- First reduction after a servo's motor, 4.7:1. Heights in mm above the gear deck.
- Motor pinion: brass, 10 teeth, module 0.3, 20°, shifted +0.4, centre distance 8.55, teeth from 0 to 1.85.
- The next pinion is pressed into this wheel from above by a ground steel pilot of 3.02 diameter, and runs on a 2 mm pin.
- Below: a bush flange with its top at 0.3.
- Above: another wheel overlaps it, with its underside at 1.95.
- Beside it: the flat of a plastic tower 7.4 from the axis, and a fixed post of 6.9 diameter 11.0 from the axis.
- Motor torque 5.6 mN·m at stall; this wheel turns at 3,550 rpm unloaded, in grease.
- 30,000 a year, in a product under steady price pressure.

The load is small: 5.6 mN·m at the pinion's 1.5 mm radius is under 4 N. Brass on brass then sees about 370 MPa at stall, so steel would only add cutting time. Free-cutting brass is turned, reamed and hobbed quickly, which suits the price.

The ratio gives 47 teeth. The wheel is shifted inward by 0.4 module to match the pinion, which makes it 14.46 mm across. That passes the tower by 0.17 mm and the post by 0.3 mm.

A thickness of 1.2 mm leaves 0.05 mm over the bush flange and 0.4 mm under the wheel above. The bore is 3.0 mm, held to H6, and the pilot is 0.02 mm larger. That grip carries the torque, so no hub or key is needed. Chamfers of 0.1 mm at both mouths start the pressing. The backlash of 0.04 mm is all taken off this wheel.

The model, in FreeCAD:

```python
"""First wheel. Its own z = 0 is its underside, 0.35 above the gear deck."""

from math import acos, cos, pi, radians, sin, tan
import FreeCAD as App
import Part
from FreeCAD import Vector

STAGE_1 = (0.3, 10, 47, 0.04)  # module 0.3 is the finest hob
PRESSURE_ANGLE, SHIFT = 20, 0.4  # pinions are shifted out, wheels in


def wheel_of(stage):
    return stage[0], stage[2], -SHIFT, stage[3]


def tip_d(module, teeth, shift):
    return module * (teeth + 2 + 2 * shift)


EDGE = 0.1
WHEEL_1_T = 1.2
PILOT_1_D = 3.0


def tooth_outline(module, teeth, shift, backlash):
    """Involute spur teeth, 2.25 modules deep, the first on +X."""
    base = module * teeth / 2 * cos(radians(PRESSURE_ANGLE))
    tip = tip_d(module, teeth, shift) / 2
    root = tip - 2.25 * module
    start = max(base, root)
    thickness = module * (pi / 2 + 2 * shift * tan(radians(PRESSURE_ANGLE))) - backlash

    def involute(a):
        return tan(a) - a

    def flank(r, tooth, side):
        half = thickness / (module * teeth) + involute(radians(PRESSURE_ANGLE)) - involute(acos(base / max(r, start)))
        turn = 2 * pi * tooth / teeth + side * half
        return Vector(r * cos(turn), r * sin(turn), 0)

    middle = start + 0.4 * (tip - start)
    edges = []
    for k in range(teeth):
        if start > root:
            edges.append(Part.LineSegment(flank(root, k, -1), flank(start, k, -1)).toShape())
        edges.append(Part.Arc(flank(start, k, -1), flank(middle, k, -1), flank(tip, k, -1)).toShape())
        edges.append(Part.LineSegment(flank(tip, k, -1), flank(tip, k, 1)).toShape())
        edges.append(Part.Arc(flank(tip, k, 1), flank(middle, k, 1), flank(start, k, 1)).toShape())
        if start > root:
            edges.append(Part.LineSegment(flank(start, k, 1), flank(root, k, 1)).toShape())
        edges.append(Part.LineSegment(flank(root, k, 1), flank(root, (k + 1) % teeth, -1)).toShape())
    return Part.Face(Part.Wire(edges))


def mouths(shape, d):
    """Both ends of the bore of diameter d."""
    return [
        e for e in shape.Edges
        if isinstance(e.Curve, Part.Circle) and len(e.Vertexes) == 1 and e.Curve.Radius < d / 2 + 0.001
    ]


stage = STAGE_1
thickness = WHEEL_1_T
bore = PILOT_1_D

wheel = tooth_outline(*wheel_of(stage)).extrude(Vector(0, 0, thickness))
wheel = wheel.cut(Part.makeCylinder(bore / 2, thickness + 2, Vector(0, 0, -1)))
wheel = wheel.makeChamfer(EDGE, mouths(wheel, bore))

result = wheel
Part.show(result)
```
